- What the hand holds to turn a drill's crank, at about 100 turns a minute.
- It spins on a fixed steel pin, 7 mm across. Datum: the pin's flange, 11 mm across, on which the knob stands.
- A fixed washer, 12 mm across, sits 44.2 mm above the datum and keeps the knob on.
- Room: 19 mm of radius round the pin.
- The hand pushes with 40 N in normal use and 100 N when the bit jams.
- Bare, sometimes damp hands; 400 a year.

A palm turns round this part on every stroke, so I choose a ball, 26 mm across, in varnished walnut. Its centre is 30.5 mm above the flange, which leaves room for fingers between ball and arm. A 12 mm neck, blended in with a 5 mm radius, carries it down to the flange.

The bore is 7.5 mm, 0.5 mm over the pin, because wood swells and would otherwise seize. At 43.5 mm long, the knob has 0.7 mm of end play under the washer. Its outer end is a 12 mm flat that matches the washer, so it doesn't rub on an edge.

Averaged over the full length, 100 N presses on the pin at 100 / (7 × 43.5) = 0.33 N/mm². The knob is turned along the grain and parted off.

The model, in CadQuery:

```python
"""Knob."""

import math

import cadquery as cq

KNOB_D, KNOB_NECK_D, KNOB_CENTRE, KNOB_LENGTH = 26, 12, 30.5, 43.5
KNOB_BORE = 7.5
NECK_FILLET, END_FILLET = 5, 0.8

ball_r, neck_r = KNOB_D / 2, KNOB_NECK_D / 2

# The neck fillet touches the neck at fillet_z and the ball at (blend_x, blend_z)
fillet_x = neck_r + NECK_FILLET
fillet_z = KNOB_CENTRE - math.sqrt((ball_r + NECK_FILLET) ** 2 - fillet_x**2)
ratio = ball_r / (ball_r + NECK_FILLET)
blend_x = fillet_x * ratio
blend_z = KNOB_CENTRE + (fillet_z - KNOB_CENTRE) * ratio

# The neck comes out of the top of the ball
ball_top = KNOB_CENTRE + math.sqrt(ball_r**2 - neck_r**2)

knob = (
    cq.Workplane("XZ")
    .moveTo(0, 0)
    .lineTo(neck_r - END_FILLET, 0)
    .tangentArcPoint((neck_r, END_FILLET), relative=False)
    .lineTo(neck_r, fillet_z)
    .tangentArcPoint((blend_x, blend_z), relative=False)
    .threePointArc((ball_r, KNOB_CENTRE), (neck_r, ball_top))
    .lineTo(neck_r, KNOB_LENGTH)
    .lineTo(0, KNOB_LENGTH)
    .close()
    .revolve(360, (0, 0), (0, 1))
    .faces(">Z")
    .workplane(origin=(0, 0, KNOB_LENGTH))
    .hole(KNOB_BORE)
)

result = knob
```
